Owners may add an electronics module to a bay in the right side of a ball launcher. This door closes the bay, and its outside should carry on the body's surface. 3,000 a year; sun and dust.

Points are (y,z) in mm, from the floor and the body's middle axis, front -y; x is outward.

- Opening: (-71,132) (-39,101) (96,101) (96,216) (-71,216), corners 4 to 8.
- Body surface: superellipse plan, power 3.5, half-width 134, front reach about 193; rear reach 188 at z90, falling to 163 at z230.
- Screw posts for 2.9 mm screws at (-63,206) and (87,206), ending 5 mm under the surface.
- Plain rests at (-34,110) and (87,110), ending 2.6 mm under it.
- Bay floor at x120.5; leave the bay as free as possible.
- It opens with a screwdriver and a finger.

The outside is given, so I cut this door from the body's own surface and make it 2.2 mm thick, with 0.4 mm of gap to the opening. It is moulded in ASA for the sun. A thin curved skin leaves nearly the whole bay to the module.

Two screws along the top are enough, because the lower edge lies over the two rests with 0.4 mm to spare and can't be pushed in. At each screw the skin thickens into a round well that reaches the post, 5 mm down. The well is 6 mm wide over a 2 mm floor, so the 5.5 mm head sinks out of sight and clamps on solid plastic.

A notch 41 mm long in the top edge lets a fingernail in to pull the door out once the screws are loose. Left bare it would also let dust in, for it leaves an open slot of 41 by 4 mm straight into the bay. So I ask the bay's designer for a strip of soft EPDM foam, which stands the sun, centred behind the notch: 50 mm long, 12 wide and 8 thick, glued under the bay's top wall from the bay floor outward. The bay is about 11 mm deep there, so the door's back squeezes the strip by about 1 mm, along 4 mm below the notch's edge, and a fingernail still presses in. It costs the module 8 mm of height over the strip's length.

The model, in build123d:

```python
"""Module door."""

import functools
import math
from bisect import bisect
from itertools import accumulate
from build123d import *

COVER_T = 2.2
DRAFT = 1.0  # degrees
CLEAR = {2.2: 2.6, 2.9: 3.3, 3: 3.4, 3.5: 3.9, 4: 4.5, 4.2: 4.6}
SKIN = [(42, 134, 195, 196), (60, 134, 195, 195), (90, 134, 195, 188), (130, 134, 194, 176), (170, 134, 193, 166), (230, 134, 192, 163), (290, 134, 188, 167),
        (338, 134, 183, 173), (378, 133, 173, 176), (403, 130, 165, 176), (420, 127, 156, 174), (435, 122, 142, 169), (448, 116, 124, 160), (466, 107, 96, 138)]
SKIRT = (26, 126, 185, 186)  # the chamfer under the first row
FULL = 3.5  # how square the body's plan is
DOOR = [(-71, 132, 4), (-39, 101, 4), (96, 101, 8), (96, 216, 8), (-71, 216, 8)]
DOOR_SCREWS = [(-63, 206), (87, 206)]  # front, rear
DOOR_NOTCH = (4, 45, 212)


def tan(degrees):
    return math.tan(math.radians(degrees))


def rect(x, y, w, h, r=0):
    return [(x + a * w / 2, y + b * h / 2, r) for a, b in ((-1, -1), (1, -1), (1, 1), (-1, 1))]


def span(x0, x1, y0, y1, r=0):
    return rect((x0 + x1) / 2, (y0 + y1) / 2, abs(x1 - x0), abs(y1 - y0), r)


def edges_of(corners, inset=0.0, z=0.0):
    """Lines and arcs through corners (x, y, radius), anticlockwise, moved inward by inset."""
    if sum(a[0] * b[1] - a[1] * b[0] for a, b in zip(corners, corners[1:] + corners[:1])) < 0:
        corners = corners[::-1]
    points, turns, left = [Vector(c[0], c[1], z) for c in corners], [], lambda v: Vector(-v.Y, v.X)
    for k, c in enumerate(corners):
        come, go = (points[k] - points[k - 1]).normalized(), (points[(k + 1) % len(points)] - points[k]).normalized()
        apex, bend = points[k] + (left(come) + left(go)) * (inset / (1 + come.dot(go))), math.atan2(come.cross(go).Z, come.dot(go))
        r = max(c[2] - math.copysign(1, bend) * inset, 0.3) if len(c) > 2 and c[2] else 0
        reach = r * math.tan(abs(bend) / 2)
        turns.append((apex - come * reach, apex + (go - come).normalized() * (r / math.cos(bend / 2) - r) if r else None, apex + go * reach))
    edges = []
    for (start, middle, end), following in zip(turns, turns[1:] + turns[:1]):
        if middle is not None:
            edges.append(Edge.make_three_point_arc(start, middle, end))
        edges.append(Edge.make_line(end, following[0]))
    return edges


def outline(corners, inset=0.0, z=0.0):
    return Wire(edges_of(corners, inset, z))


def stack(corners, levels, on=Plane.XY):
    """A solid through one outline at several (height, inset)."""
    return on * Solid.make_loft([outline(corners, inset, z) for z, inset in levels], ruled=True)


def prism(corners, z0, z1, draft=0.0, inset=0.0, on=Plane.XY):
    """The outline from z0 to z1; it narrows on the way by its draft."""
    if draft:
        return stack(corners, [(z0, inset), (z1, inset + abs(z1 - z0) * tan(draft))], on)
    return on * Solid.extrude(Face(outline(corners, inset, z0)), (0, 0, z1 - z0))


def peg(at, z0, z1, d, draft=0.0, on=Plane.XY):
    """A round boss or hole, d across at z0."""
    place, tall = Plane((*at, z0), x_dir=(1, 0, 0), z_dir=(0, 0, z1 - z0)), abs(z1 - z0)
    return on * (Solid.make_cone(d / 2, d / 2 - tall * tan(draft), tall, place) if draft else Solid.make_cylinder(d / 2, tall, place))


def skin_row(z):
    """Half width, front and rear at height z, on curves through SKIN that never overshoot."""
    if z < SKIN[0][0]:
        share = (z - SKIRT[0]) / (SKIN[0][0] - SKIRT[0])
        return [a + (b - a) * share for a, b in zip(SKIRT[1:], SKIN[0][1:])]
    rates = [[(v - u) / (b[0] - a[0]) for u, v in zip(a[1:], b[1:])] for a, b in zip(SKIN, SKIN[1:])]
    slopes = [rates[0], *([2 * p * q / (p + q) if p * q > 0 else 0 for p, q in zip(a, b)] for a, b in zip(rates, rates[1:])), rates[-1]]
    k = min(bisect([row[0] for row in SKIN], z), len(SKIN) - 1) - 1
    h = SKIN[k + 1][0] - SKIN[k][0]
    t = (z - SKIN[k][0]) / h
    return [(1 + 2 * t) * (1 - t) ** 2 * a + t * (1 - t) ** 2 * h * p + t * t * (3 - 2 * t) * b + t * t * (t - 1) * h * q for a, b, p, q in zip(SKIN[k][1:], SKIN[k + 1][1:], slopes[k], slopes[k + 1])]


def inset_row(z, inset):
    above = max(z, SKIN[0][0])
    return [v - inset * math.hypot(1, (b - a) / 2) for v, a, b in zip(skin_row(z), skin_row(above), skin_row(above + 2))]


def skin_x(y, z):
    half, front, rear = skin_row(z)
    return half * (1 - abs(y / ((front if y < 0 else rear) - half * tan(DRAFT))) ** FULL) ** (1 / FULL)


def flank(half, front, rear, z):
    """The right half of a plan outline, front to rear, leaning in from the middle line by the draft."""
    fine = []
    for k in range(601):
        across, along = math.sin(k * math.pi / 600), -math.cos(k * math.pi / 600)
        x = half * abs(across) ** (2 / FULL) * (0 < k < 600)
        fine.append(Vector(x, math.copysign(((front if along < 0 else rear) - x * tan(DRAFT)) * abs(along) ** (2 / FULL), along), z))
    run = [0, *accumulate((b - a).length for a, b in zip(fine, fine[1:]))]
    spots = [(bisect(run, s := run[-1] * k / 18) - 1, s) for k in range(1, 18)]
    points = [fine[0], *(fine[i] + (fine[i + 1] - fine[i]) * ((s - run[i]) / (run[i + 1] - run[i])) for i, s in spots), fine[-1]]
    return Edge.make_spline(points, [Vector(way, tan(DRAFT)).normalized() * (run[-1] / 18) for way in (1, -1)], parameters=list(range(19)), scale=False)


def plan(half, front, rear, z, beyond=None):
    """A whole plan outline, or its right half closed at x = -beyond."""
    right = flank(half, front, rear, z)
    if beyond is None:
        return Wire([right, right.mirror(Plane.YZ)])
    back = [right @ 1, *([Vector(-beyond, rear, z), Vector(-beyond, -front, z)] if beyond else []), right @ 0]
    return Wire([right, *(Edge.make_line(a, b) for a, b in zip(back, back[1:]))])


@functools.cache
def skin(inset=0.0, beyond=None):
    """The body as a solid, inset from its outer face."""
    low, high = SKIN[0][0], SKIN[-1][0] - 2
    sections = [plan(*inset_row(z, inset), z, beyond) for z in (low + (high - low) * k / 30 for k in range(31))]
    trunk = Solid.make_loft(sections)
    skirt = Solid.make_loft([plan(*inset_row(SKIRT[0] - inset, inset), SKIRT[0] - inset, beyond), sections[0]], ruled=True)
    inner = lambda face: face.bounding_box().size.Z < 0.01 and abs(face.center().Z - low) < 0.01
    return Solid(Shell([face for face in (*trunk.faces(), *skirt.faces()) if not inner(face)])).fix()


def door_seat(at):
    return skin_x(*at) - 5


along = dict(on=Plane.YZ)
with BuildPart() as door:
    add(skin(0, 0) & prism(DOOR, 100, 150, inset=0.4, **along))
    add(skin(COVER_T, 2).cut(*(peg(at, door_seat(at), 140, 9.4, -DRAFT, **along) for at in DOOR_SCREWS)), mode=Mode.SUBTRACT)
    add([peg(at, door_seat(at) + 2, 140, 6, -DRAFT, **along) for at in DOOR_SCREWS] + [peg(at, 110, 140, CLEAR[2.9], **along) for at in DOOR_SCREWS], mode=Mode.SUBTRACT)
    add(prism(span(DOOR_NOTCH[0], DOOR_NOTCH[1], DOOR_NOTCH[2], 225, 3), 110, 140, **along), mode=Mode.SUBTRACT)  # finger notch; a foam strip in the bay closes it from behind

result = door.part
```
